- Closes the top of a bottle jack: guides the ram, keeps oil in and dirt out, and holds the reservoir shell down.
- Datum: the cylinder's upper end face, 42 mm outside. Heights are up from it.
- Cylinder: thread M38x1.5 down to -12, relief to -14, honed 35 mm bore from -16 down.
- Ram: 29.9 mm, sliding. A 29 mm saddle on its end must also pass through.
- The piston's shoulder, 34.95 mm outside, must be stopped at -21.2. The pressure has been spilled by then, so it lands with under 1 kN.
- Shell: neck 41 mm inside and 44 outside, its end to be held at +6.8 against a rubber ring at its foot.
- A fixed cup hangs above, at +13.8.
- Oil at reservoir pressure only. 4,000 a year.

Everything here must be concentric with the ram, so I turn pilot, thread, shoulder, bore and both seal grooves in one chucking, from free-cutting steel; the stop load is too small to need better.

The lower end is a 34.95 mm pilot, 10 mm long. Its lower half enters the honed bore and centres the cap, which a thread alone wouldn't do. Its end face is the piston's stop.

Above the thread, a 40.9 mm shoulder seats on the cylinder's end. That fixes the height of the 44 mm flange, so the squeeze on the shell's ring doesn't depend on how hard the cap is tightened. The flange is 3 mm thick and ends at +9.8, clear of the cup.

The bore is 30 mm, with a 2.7 mm groove for a 2 mm O-ring on the ram. A second groove seals the shell's neck with a 1.5 mm ring. Two 3 mm holes on top, 36 mm apart, take a pin wrench.

The model, in CadQuery:

```python
"""Top cap. Its pilot centres it in the bore, its shoulder seats on the cylinder's end, and its flange holds the shell down.

z = 0 is the pilot's lower end, so the brief's datum, the cylinder's upper end face, lies at z = 21.2.
"""

from math import radians, tan
import cadquery as cq

STROKE = 102
RAM_D = 30
CAP_D = 44
CAP_T = 3
CAST_R = 3
SHELL_T = 1.5
SHELL_TOP = 182
RELIEF_W = 2
PLAY = 0.05
CHAMFER = 1
DEBURR = 0.3
FLOOR = 24
GLAND_H = 1.2
BORE = 35
CYLINDER_L = 150
OVERRUN = 3
CAP_THREAD = 38
CAP_ROOT = 35.7
CAP_PILOT_L = 10
WRENCH_D, WRENCH_R, WRENCH_DEPTH = 3, 18, 3.5  # holes for a pin wrench
PISTON_H = 25
RAM_GROOVE = (33.4, 13, 2.7)
CAP_GROOVE = (38.6, 25, 2)
CONE = 1 / tan(radians(59))  # depth of a drill's point, for each mm of radius
CYLINDER_Z = FLOOR + GLAND_H
RAM_Z = FLOOR + PISTON_H
CAP_Z = RAM_Z + STROKE + OVERRUN
CAP_SEAT, CAP_NECK, NECK_D = CYLINDER_Z + CYLINDER_L - CAP_Z, SHELL_TOP - CAP_Z, CAP_D - 2 * SHELL_T


def tube(outside, bore, length):
    """A tube or washer that stands on z = 0."""
    return cq.Workplane("XY").circle(outside / 2).circle(bore / 2).extrude(length)


def stepped(*steps):
    """A shaft that stands on z = 0, from the diameter of each step and the height at which it ends."""
    points, start = [(0, 0)], 0
    for d, end in steps:
        points += [(d / 2, start), (d / 2, end)]
        start = end
    points.append((0, start))
    return cq.Workplane("XZ").polyline(points).close().revolve(360, (0, 0), (0, 1))


def rims(part, *circles):
    """The part's round edges at these (diameter, height)."""
    return part.edges("%CIRCLE").filter(
        lambda e: any(abs(2 * e.radius() - d) + abs(e.Center().z - z) < 0.001 for d, z in circles)
    )


def groove(outside, root, start, width):
    return tube(outside, root, width).translate((0, 0, start))


def drilled(d, tip):
    """The room that a drill leaves, from above z = 0 down to its point."""
    return (
        cq.Workplane("XZ")
        .polyline([(0, -tip), (d / 2, d / 2 * CONE - tip), (d / 2, CAST_R), (0, CAST_R)])
        .close()
        .revolve(360, (0, 0), (0, 1))
    )


pilot, shoulder, top = BORE - PLAY, NECK_D - 2 * PLAY, CAP_NECK + CAP_T
cap = stepped((pilot, CAP_PILOT_L), (CAP_THREAD, CAP_SEAT - RELIEF_W), (CAP_ROOT, CAP_SEAT), (shoulder, CAP_NECK), (CAP_D, top))
cap = cap.faces(">Z").workplane().hole(RAM_D)
cap = rims(cap, (CAP_THREAD, CAP_PILOT_L), (CAP_D, top)).chamfer(CHAMFER)
cap = rims(cap, (RAM_D, 0), (pilot, 0)).chamfer(DEBURR)
cap = cap.cut(groove(RAM_GROOVE[0], RAM_D, *RAM_GROOVE[1:]))
cap = cap.cut(groove(NECK_D, *CAP_GROOVE))
for x in (WRENCH_R, -WRENCH_R):
    cap = cap.cut(drilled(WRENCH_D, WRENCH_DEPTH).translate((x, 0, top)))

result = cap
```
